This part holds a router's motor spindle, a thin steel housing of 65 mm h7, on a flat carriage plate 44.5 mm behind the spindle axis; customers drill it for M6 screws with 10 mm heads, at heights of their choice. Three ISO 4762 M8 screws, worked from the front and square to the plate, lie 39 mm left of the axis: two of 40 mm, at 15.5 and 62.5 mm above the lower end, close the grip with 5 kN each, and one of 25 mm, at 39 mm, opens it by 0.35 mm, where its head must stop it. The grip holds 1 kN along the axis with 30 Nm, and 300 N across it 90 mm below, in dust at up to 60 °C, within 145 mm wide, 90 mm high and 55 mm forward of the axis; 3,000 are needed a year, in small batches.

The grip has to flex a little at every use and stay rigid on the plate. One A356 gravity die casting does both: a 9.5 mm round front wall bends, while a solid block and 16 mm flanges stay still. The sides have 1.5° of draft toward the back.

A 3 mm slit, sawn after boring to H7, frees a lug on the left. The closing screws pass through 9 mm holes in it into threads 20 mm deep in the jaw behind. Their 14 mm seats are 5 mm deep, so 16.5 mm of screw enters the jaw.

The opening screw threads through the lug and meets plain jaw. Its seat is 3.85 mm deep: with the tip on the jaw, 0.35 mm remains under the head. A 4 mm relief below the seat clears the thread's run-out.

The wall bends most at the shoulder opposite the slit, hence a 3 mm root radius. The flanges are blank, with 11.7 mm flat for the M6 heads.

The part in CadQuery (millimetres):

```python
"""Body."""

from math import radians, tan
import cadquery as cq

BORE = 65  # H7, for a 65 h7 motor spindle housing
LENGTH = 78
WALL = 9.5
BACK = 44.5  # axis to the mounting face, which is plain and flat
FRONT = 27  # axis to the face of lug and shoulder
BASE_W = 128  # the flanges are blank: the buyer drills them for M6 screws
BASE_T = 16
BLOCK_W = 96  # at the front
DRAFT = 1.5  # the sides widen toward the back, where the die parts
CORNER_R = 1
FLANGE_ROOT_R = 1.5
WALL_ROOT_R = 3
EDGE = 0.5
SLIT = 3  # its edges are deburred after sawing
SPREAD = 0.35  # the jack screw opens the slit so far, then its head seats: 800 N, 65 MPa at the wall's root
THREAD = 8
JACK_L = 25  # threaded to the head; a longer one would lose the stop
SCREW_X = -39
SCREW_STEP = 23.5
SEAT_D = 14
SEAT_DEPTH = 5
CLEAR_D = 9  # ISO 273 medium, through the lug
LEAD_IN = 0.5  # the clearance drill runs on into the jaw, and its point countersinks the thread
RELIEF = 4  # clearance under the jack screw's seat, for the three pitches of run-out under its head
DRILL_POINT = 140
TAP_DRILL = 6.8
THREAD_DEPTH = 20  # in the fixed jaw
DRILL_DEPTH = 24  # in the fixed jaw
JACK_Z = LENGTH / 2
PINCH_Z = (JACK_Z - SCREW_STEP, JACK_Z + SCREW_STEP)
JAW_Y = SLIT / 2
JACK_SEAT_Y = JAW_Y + SPREAD - JACK_L  # the wall's stop, cut to suit the measured length of each lot of screws


def outline():
    """The body's section, extruded: base, block and round front wall."""
    slope = tan(radians(DRAFT))
    root_y = BACK - BASE_T
    side = [
        (BLOCK_W / 2, -FRONT),
        (BLOCK_W / 2 + (FRONT + root_y) * slope, root_y),
        (BASE_W / 2 - BASE_T * slope, root_y),
        (BASE_W / 2, BACK),
    ]
    wall_r = BORE / 2 + WALL
    flange_x = (BLOCK_W + BASE_W) / 4  # halfway out on the flange

    def is_root(edge):
        center = edge.Center()
        return abs(center.x) < (wall_r if center.y < 0 else flange_x)

    return (
        cq.Workplane("XY")
        .polyline(side + [(-x, y) for x, y in reversed(side)])
        .close()
        .extrude(LENGTH)
        .union(cq.Workplane("XY").circle(wall_r).extrude(LENGTH))
        .edges("|Z").filter(lambda edge: not is_root(edge)).fillet(CORNER_R)
        .edges("|Z").filter(lambda edge: edge.Center().y < 0 and is_root(edge)).fillet(WALL_ROOT_R)
        .edges("|Z").filter(lambda edge: edge.Center().y > 0 and is_root(edge)).fillet(FLANGE_ROOT_R)
    )


def screw_hole(z, steps):
    """A stepped hole along +Y from before the lug, through (radius, y) steps."""
    start_y = -BORE / 2 - WALL
    points = [(0, start_y), (steps[0][0], start_y), *steps, (0, steps[-1][1])]
    return (
        cq.Workplane("XY", origin=(SCREW_X, 0, z))
        .polyline(points)
        .close()
        .revolve(360, (0, 0, 0), (0, 1, 0))
    )


# The bore is one face, from slit to slit
bore = cq.Workplane("XY").transformed(rotate=(0, 0, 180)).circle(BORE / 2).extrude(LENGTH)
body = outline().cut(bore).faces("|Z").edges().chamfer(EDGE)

# The slit parts the lug from the fixed jaw; the front wall is the lug's spring
body = body.cut(
    cq.Workplane("XY")
    .box(BASE_W / 2, SLIT, LENGTH, centered=(False, True, False))
    .translate((-BASE_W / 2, 0, 0))
)

# Pinch screws pass through the lug and thread into the jaw
point_depth = (CLEAR_D - THREAD) / 2 / tan(radians(DRILL_POINT / 2))
for pinch_z in PINCH_Z:
    body = body.cut(screw_hole(pinch_z, [
        (SEAT_D / 2, -FRONT + SEAT_DEPTH),
        (CLEAR_D / 2, -FRONT + SEAT_DEPTH),
        (CLEAR_D / 2, JAW_Y + LEAD_IN),
        (THREAD / 2, JAW_Y + LEAD_IN + point_depth),
        (THREAD / 2, JAW_Y + THREAD_DEPTH),
        (TAP_DRILL / 2, JAW_Y + THREAD_DEPTH),
        (TAP_DRILL / 2, JAW_Y + DRILL_DEPTH),
    ]))

# The jack screw threads into the lug and presses on the plain jaw
body = body.cut(screw_hole(JACK_Z, [
    (SEAT_D / 2, JACK_SEAT_Y),
    (CLEAR_D / 2, JACK_SEAT_Y),
    (CLEAR_D / 2, JACK_SEAT_Y + RELIEF),
    (THREAD / 2, JACK_SEAT_Y + RELIEF),
    (THREAD / 2, 0),
]))

result = body
```
